Holds down the battery in a rescue buoy's round bay and carries the power units above it. Datum: bay centre, y aft (mm).
- Four M5 pillars at (±79, ±38).
- Battery below, through a soft pad 104 x 124 centred at y -12: 1240 N upward in an upside-down 30 g landing.
- Its plugs, 30 x 16 at (0, 62) and 16 x 8 at (26, 62), pass up and are pulled by hand. The battery's raised boss round them, 54 x 21 at (10, 62), stands 3 up into the plate's thickness.
- Units above, on M4 screws and studs: fuse holders, (6, 4), (68, 4), (-6, 4), (-68, 4); main switch, (6, 32), (68, 32); minus post, (-35, 32), (-69, 32); control box, (±33, -24.5), (±33, -67.5).
- Three leads, up to 5 thick, rise on each side between x 80 and 92, y -3 to 4.
- Bay bore 207.
- Damp salt air, to 55 °C. 500 a year.

The upside-down landing sets the thickness. Taken as a beam between the pillars, the plate sees 620 N x (79 - 26) mm = 32,900 N mm. The weakest section, through the plug window and two screw holes, is about 161 mm wide. At 4 mm thick that gives 77 MPa, where 5052-H32 yields near 190. The same 4 mm holds nearly six turns of M4 thread, so the units' twelve screws and studs need no nuts underneath.

It is a flat disc of 194 mm, laser cut, tapped in a jig and anodised against the salt air. It clears the bay by over 6 mm all round.

A window of 58 x 25 mm lets both plugs through, and clears the boss round them by 2 mm on every side. A notch 18 mm wide at each side passes the leads and opens to the rim, so the plate drops in past leads already laid. The pillar holes are short slots, since pillars in a moulded hull don't stand exactly to size.

The model, in build123d:

```python
"""Battery plate."""

from build123d import *

M5_LOOSE, SCREW_SLOT = 6, 3  # the slots over the pillars leave room for the moulded hull's shrinkage
PLUG_Y = 62
PLATE_R, PLATE_T, PLATE_SCREW, PLUG_WINDOW, PLUG_WINDOW_X, NOTCH_X, NOTCH_W = 97, 4, (79, 38), (58, 25, 4), 10, 85, 18
FUSE_AT, SWITCH_AT, POST_AT = (37, 4), (37, 32), (-52, 32)  # the starboard fuse mirrors the port one
EAR_X = 31
POST_EAR_X = 17
BOX_Y = -46
BOX_FOOT = (33, 21.5)
SIDES = (1, -1)


def corners(x, y):
    return [(x, y), (-x, y), (-x, -y), (x, -y)]


FUSE_SPOTS = [(s * FUSE_AT[0], FUSE_AT[1]) for s in SIDES]
EAR_SPOTS = [(at[0] + s * x, at[1]) for at, x in zip((*FUSE_SPOTS, SWITCH_AT, POST_AT), (EAR_X, EAR_X, EAR_X, POST_EAR_X)) for s in SIDES]
MOUNT_SPOTS = [(x, BOX_Y + y) for x, y in corners(*BOX_FOOT)]

with BuildPart() as plate:
    with BuildSketch():
        Circle(PLATE_R)
        with Locations(*[(s * (NOTCH_X + 10), 0) for s in SIDES]):
            SlotCenterToCenter(20, NOTCH_W, mode=Mode.SUBTRACT)
        with Locations((PLUG_WINDOW_X, PLUG_Y)):
            RectangleRounded(*PLUG_WINDOW, mode=Mode.SUBTRACT)
        with Locations(*corners(*PLATE_SCREW)):
            SlotCenterToCenter(SCREW_SLOT, M5_LOOSE, mode=Mode.SUBTRACT)
        with Locations(*EAR_SPOTS, *MOUNT_SPOTS):
            Circle(2, mode=Mode.SUBTRACT)
    extrude(amount=PLATE_T)

result = plate.part
```
